This plate carries the lower ends of a servo's gear train. All sizes are in mm from the middle of the servo's underside, x toward the motor.

Cover above at z 16.7, metal case below at z 12.5; both 23 x 12. The case is open inside, 21 x 10, with 1.25 radius screw ports at (±10.2, ±4.7) for 1.2 screws.

- x 5.65: motor, 8 across, front face at z 15, pinion 2.32 across.
- x 0.05: fixed pin, 0.99, lower end z 13.3, about 15 N sideways. Gear A, 9.62 across, runs on you at z 15.7.
- x -5.7: bush 1.5 x 3 x 1.5 from z 14, up to 27 N sideways, round a 1.49 spindle. Gear B, 9.46 across, runs on you at z 16.7 and brings down any push on the horn. Potentiometer, 8 across with a flat 3.5 toward -x, top face z 14.

Gear centres must hold to a few hundredths. Greased, dusty. 50,000 a year.

The motor and the lower ends of pin and spindle are seated in one moulding, so their spacing here depends on one tool and not on a stack of pieces. The cover holds the upper ends of pin and spindle, and its tool sets their spacing there. PA6-GF30 is stiff enough for 27 N on the bush.

The pin gets a full round blind seat of 0.98 and the bush a round open one of 2.96, both push or press fits. The motor is centred by six crush ribs and stops on a rim round a 6.4 hole. Two ribs press the potentiometer's flat against its pocket, which sets its angle.

Gear A runs on a pad 0.2 high. Gear B sits 1 mm higher, above gear A's wheel, so its pad is a horseshoe, 4.6 across, cut back 0.2 clear of that wheel. The horseshoe also stops the bush.

Lips 0.5 high enter the cover, and four curved lugs 0.8 long enter the case round its screw ports. Both have tapered noses so that the stack finds itself. Pockets between the seats take out thick sections.

CAD program (FreeCAD, mm):

```python
"""Gear deck."""

import math

import FreeCAD as App
import Part
from FreeCAD import Vector

BODY_L, BODY_W, BODY_R = 23, 12, 1.1
CASE_TOP = 12.5
DECK_TOP = 16.7
WALL = 0.9
PLAY = 0.05
FLOOR_R = 0.25
LEAD_IN = 0.3
ROOM = 0.15  # between faces that must stay clear at the mouldings' scatter
CRUSH, CRUSH_R = 0.08, 0.3  # ribs in a moulded seat: how tight across, and their radius
SCREW_INSET = 1.3
SCREW_X, SCREW_Y = BODY_L / 2 - SCREW_INSET, BODY_W / 2 - SCREW_INSET
SCREW_GUIDE = 1.35
GRIP = 0.01
CORNERS = [(1, 1), (-1, 1), (-1, -1), (1, -1)]
SCREWS = [(i * SCREW_X, j * SCREW_Y) for i, j in CORNERS]
CENTRES, MOTOR_CENTRES = 5.75, 5.6
OUTPUT_X = -5.7
PIN_X = OUTPUT_X + CENTRES
MOTOR_X = PIN_X + MOTOR_CENTRES
LIP_W, LIP_H = 0.4, 0.5  # stepped joint between deck and cover
DECK_DRAFT = 0.6
DECK_FLOOR, DECK_UNDER, THRUST_D, THRUST_H = 15.5, 15, 2.6, 0.2
HORSESHOE_D, HORSESHOE_BORE, TIP_ROOM = 4.6, 1.9, 0.2
BUSH_D = 3
BUSH_L = 1.5
BUSH_GRIP = 0.04
PINION_HOLE, CORING_L, CORING_INNER = 6.4, 4.6, 1.5
POT_Z = DECK_FLOOR - BUSH_L
CASE_WALL = 1
PORT_R = 1.25
CASE_FILLET = 0.4
POST_R = 2.1
LUG_PLAY = 0.1
LUG_H = 0.8
LUG_NOSE = 0.3
LUG_TAPER = 25
TOPPING = 0.15
WHEEL_A = (0.2, 47, -0.45, 0.03)
WHEEL_B = (0.2, 47, -0.84, 0.03)
FACE_A = 0.6
FACE_B = 0.9
LAYER_GAP, END_PLAY = 0.4, 0.15  # between wheels that overlap, and along each of the two stacks
A_Z = DECK_FLOOR + THRUST_H
B_Z = A_Z + FACE_A + LAYER_GAP
PIN_D = 0.99
PIN_Z = 13.3
MOTOR_D = 8
POT_D = 8
POT_FLAT = 3.5
ORIGIN, X, Y, Z = Vector(0, 0, 0), Vector(1, 0, 0), Vector(0, 1, 0), Vector(0, 0, 1)
NOSE_INSET = LUG_NOSE * math.tan(math.radians(LUG_TAPER))


def tip_d(gear):
    module, teeth, shift, _ = gear
    return module * (teeth + 2 + 2 * shift - 2 * TOPPING * (shift > 0))


def toward(centre, point, distance):
    """The point at a distance from a centre, in the direction of another point."""
    return centre + (point - centre).normalize() * distance


def outline(steps):
    """A closed wire through (point, centre) steps: a line to the point, or the short arc round the centre."""
    edges = []
    start = steps[-1][0]
    for end, centre in steps:
        if centre is None:
            edges.append(Part.LineSegment(start, end).toShape())
        else:
            middle = toward(centre, (start + end) * 0.5, (end - centre).Length)
            edges.append(Part.Arc(start, middle, end).toShape())
        start = end
    return Part.Wire(edges)


def rounded_rectangle(length, width, radius, z):
    steps = []
    for i, j in CORNERS:
        centre = Vector(i * (length / 2 - radius), j * (width / 2 - radius), z)
        ends = [centre + Vector(i * radius, 0, 0), centre + Vector(0, j * radius, 0)]
        if i * j < 0:
            ends.reverse()
        steps += [(ends[0], None), (ends[1], centre)]
    return outline(steps)


def room(inset, post, z):
    """The plan inside walls of one thickness and the corner posts."""
    x, y = BODY_L / 2 - inset, BODY_W / 2 - inset
    steps = []
    for i, j in CORNERS:
        screw = Vector(i * SCREW_X, j * SCREW_Y, z)
        points = [
            Vector(i * x, j * (SCREW_Y - post), z),
            Vector(i * SCREW_X, j * (SCREW_Y - post), z),
            Vector(i * (SCREW_X - post), j * SCREW_Y, z),
            Vector(i * (SCREW_X - post), j * y, z),
        ]
        if i * j < 0:
            points.reverse()
        steps += [(points[0], None), (points[1], None), (points[2], screw), (points[3], None)]
    return outline(steps)


def lug_plan(inset, z):
    """The plan of the lug in the +x +y corner, drawn in by an inset on all sides."""
    x = BODY_L / 2 - CASE_WALL - LUG_PLAY - inset
    y = BODY_W / 2 - CASE_WALL - LUG_PLAY - inset
    port = PORT_R + LUG_PLAY + inset
    post = POST_R - inset
    blend = CASE_FILLET - LUG_PLAY - inset
    screw = Vector(SCREW_X, SCREW_Y, z)
    across = SCREW_X - (x - blend)
    along = math.sqrt((port + blend) ** 2 - across ** 2)
    blend_1 = screw - Vector(across, along, 0)
    blend_2 = screw - Vector(along, across, 0)
    return outline([
        (Vector(x, blend_1.y, z), None),
        (toward(screw, blend_1, port), blend_1),
        (toward(screw, blend_2, port), screw),
        (Vector(blend_2.x, y, z), blend_2),
        (Vector(SCREW_X - post, y, z), None),
        (Vector(SCREW_X - post, SCREW_Y, z), None),
        (Vector(SCREW_X, SCREW_Y - post, z), screw),
        (Vector(x, SCREW_Y - post, z), None),
    ])


def corner_lugs():
    """Four curved lugs under the deck, with tapered noses, that enter the centre case round its screw ports."""
    nose_z = CASE_TOP - LUG_H + LUG_NOSE
    lug = Part.Face(lug_plan(0, nose_z)).extrude(Z * (LUG_H - LUG_NOSE))
    nose = Part.makeLoft([lug_plan(NOSE_INSET, CASE_TOP - LUG_H), lug_plan(0, nose_z)], True, True)
    lug = lug.fuse(nose).removeSplitter()
    pair = [lug, lug.mirror(ORIGIN, X)]
    return pair + [s.mirror(ORIGIN, Y) for s in pair]


def lip(inner, end):
    """The lip along the +x wall, from its inner face outwards, and as far as end each way."""
    nose_z = DECK_TOP + LIP_H - LUG_NOSE

    def plan(inset, z):
        outer, y = inner + LIP_W - inset, end - inset
        return Part.makePolygon([
            Vector(inner, -y, z), Vector(outer, -y, z), Vector(outer, y, z), Vector(inner, y, z), Vector(inner, -y, z)
        ])

    foot = Part.Face(plan(0, DECK_TOP)).extrude(Z * (LIP_H - LUG_NOSE))
    nose = Part.makeLoft([plan(0, nose_z), plan(NOSE_INSET, DECK_TOP + LIP_H)], True, True)
    return foot.fuse(nose).removeSplitter()


def lips():
    """The deck's lips along all four walls."""
    post = SCREW_INSET + PLAY
    end_lip = lip(BODY_L / 2 - WALL, SCREW_Y - post)
    side_lip = lip(BODY_W / 2 - WALL, SCREW_X - post)
    return [
        end_lip,
        end_lip.rotated(ORIGIN, Z, 180),
        side_lip.rotated(ORIGIN, Z, 90),
        side_lip.rotated(ORIGIN, Z, -90),
    ]


def socket(d, depth, mouth, direction, lead_in=LEAD_IN):
    """The room of a blind hole, with a lead-in at its mouth."""
    hole = Part.makeCylinder(d / 2, depth, mouth, direction)
    return hole.fuse(Part.makeCone(d / 2 + lead_in, d / 2, lead_in, mouth, direction))


def crush_ribs(d, depth, centre, angles):
    """Round ribs that stand in a seat's wall, and grip a part of diameter d."""
    reach = (d - CRUSH) / 2 + CRUSH_R
    ribs = []
    for angle in angles:
        a = math.radians(angle)
        ribs.append(Part.makeCylinder(CRUSH_R, depth, centre + Vector(reach * math.cos(a), reach * math.sin(a), 0)))
    return ribs


def ribbed_seat(d, depth, ribs, centre):
    """A socket with play, and crush ribs that centre and grip a part of diameter d, and give where the moulding comes out small."""
    bore, crest = d + PLAY, d - CRUSH
    seat = Part.makeCylinder(bore / 2, depth, centre)
    seat = seat.cut(crush_ribs(d, depth, centre, [k * 360 / ribs for k in range(ribs)]))
    return seat.fuse(Part.makeCone(crest / 2 + LEAD_IN, crest / 2 - PLAY, LEAD_IN + PLAY, centre))


def flatted(d, flat_x, depth, centre):
    """A cylinder with one flat, on its -x side."""
    return Part.makeCylinder(d / 2, depth, centre).cut(
        Part.makeBox(d, 2 * d, depth, centre + Vector(flat_x - d, -d, 0))
    )


def crossing(a, radius_a, b, radius_b):
    """Where circles round two points on the x axis cross, on the +y side."""
    d = b.x - a.x
    x = (d ** 2 + radius_a ** 2 - radius_b ** 2) / (2 * d)
    return a + Vector(x, math.sqrt(radius_a ** 2 - x ** 2), 0)


def horseshoe():
    """The pad under gear B, open where wheel A passes, with rounded tips."""
    output, pin = Vector(OUTPUT_X, 0, DECK_FLOOR), Vector(PIN_X, 0, DECK_FLOOR)
    outer, bore = HORSESHOE_D / 2, HORSESHOE_BORE / 2
    clear = tip_d(WHEEL_A) / 2 + TIP_ROOM
    tip_1 = crossing(output, outer - FLOOR_R, pin, clear + FLOOR_R)
    tip_2 = crossing(output, bore + FLOOR_R, pin, clear + FLOOR_R)
    p1, p2 = toward(output, tip_1, outer), toward(pin, tip_1, clear)
    p3, p4 = toward(pin, tip_2, clear), toward(output, tip_2, bore)

    def flip(p):
        return Vector(p.x, -p.y, p.z)

    plan = outline([
        (p1, output),
        (p2, tip_1),
        (p3, pin),
        (p4, tip_2),
        (output - X * bore, output),
        (flip(p4), output),
        (flip(p3), flip(tip_2)),
        (flip(p2), pin),
        (flip(p1), flip(tip_1)),
        (output - X * outer, output),
    ])
    return Part.Face(plan).extrude(Z * (B_Z - DECK_FLOOR))


draft = (DECK_TOP - CASE_TOP) * math.tan(math.radians(DECK_DRAFT))
deck = Part.makeLoft(
    [
        rounded_rectangle(BODY_L - 2 * draft, BODY_W - 2 * draft, BODY_R - draft, CASE_TOP),
        rounded_rectangle(BODY_L, BODY_W, BODY_R, DECK_TOP),
    ],
    True,
    True,
)
inside = Part.Face(room(WALL, SCREW_INSET + PLAY, DECK_FLOOR)).extrude(Z * (DECK_TOP - DECK_FLOOR))
inside = inside.makeFillet(FLOOR_R, [e for e in inside.Edges if e.BoundBox.ZMax < DECK_FLOOR + 1e-3])
deck = deck.cut(inside)
deck = deck.fuse(lips()).removeSplitter()
# The end lip is eased round wheel B
deck = deck.cut(Part.makeCylinder(tip_d(WHEEL_B) / 2 + TIP_ROOM, FACE_B, Vector(OUTPUT_X, 0, B_Z - END_PLAY)))
deck = deck.fuse(corner_lugs()).removeSplitter()

# Gear A runs on a thrust pad. Gear B runs on a horseshoe that clears wheel A, and brings a push on the horn down to it
thrust_pad = Part.makeCylinder(THRUST_D / 2, THRUST_H, Vector(PIN_X, 0, DECK_FLOOR))
deck = deck.fuse([thrust_pad, horseshoe()]).removeSplitter()
deck = deck.cut(socket(PIN_D - GRIP, A_Z - PIN_Z + ROOM, Vector(PIN_X, 0, A_Z), -Z))

# The motor is centred by its can and stops on a rim
motor = Vector(MOTOR_X, 0, CASE_TOP)
deck = deck.cut(ribbed_seat(MOTOR_D, DECK_UNDER - CASE_TOP, 6, motor))
deck = deck.cut(Part.makeCylinder(PINION_HOLE / 2, DECK_TOP - CASE_TOP, motor))

# Two crush ribs press the potentiometer's flat on the pocket's; above it the bush stops under the horseshoe
pot = Vector(OUTPUT_X, 0, CASE_TOP)
pocket = flatted(POT_D + 2 * LUG_PLAY, -POT_FLAT, POT_Z - CASE_TOP, pot)
pocket = pocket.cut(crush_ribs(POT_D, POT_Z - CASE_TOP, pot, (-45, 45)))
deck = deck.cut(pocket)
deck = deck.cut(socket(BUSH_D - BUSH_GRIP, BUSH_L, Vector(OUTPUT_X, 0, POT_Z), Z))

# Coring between the seats
coring_h = DECK_FLOOR - WALL - CASE_TOP
coring = Part.makeBox(
    CORING_L,
    BODY_W / 2 - CASE_WALL - CORING_INNER,
    coring_h,
    Vector(PIN_X - CORING_L / 2, CORING_INNER, CASE_TOP),
)
coring = coring.cut([Part.makeCylinder(MOTOR_D / 2 + WALL, coring_h, centre) for centre in (motor, pot)])
coring = coring.makeFillet(CASE_FILLET, [e for e in coring.Edges if e.BoundBox.ZLength > coring_h / 2])
deck = deck.cut([coring, coring.mirror(ORIGIN, Y)])

deck = deck.cut([
    Part.makeCylinder(SCREW_GUIDE / 2, DECK_TOP - CASE_TOP + 2, Vector(x, y, CASE_TOP - 1)) for x, y in SCREWS
])

result = deck.removeSplitter()
Part.show(result)
```
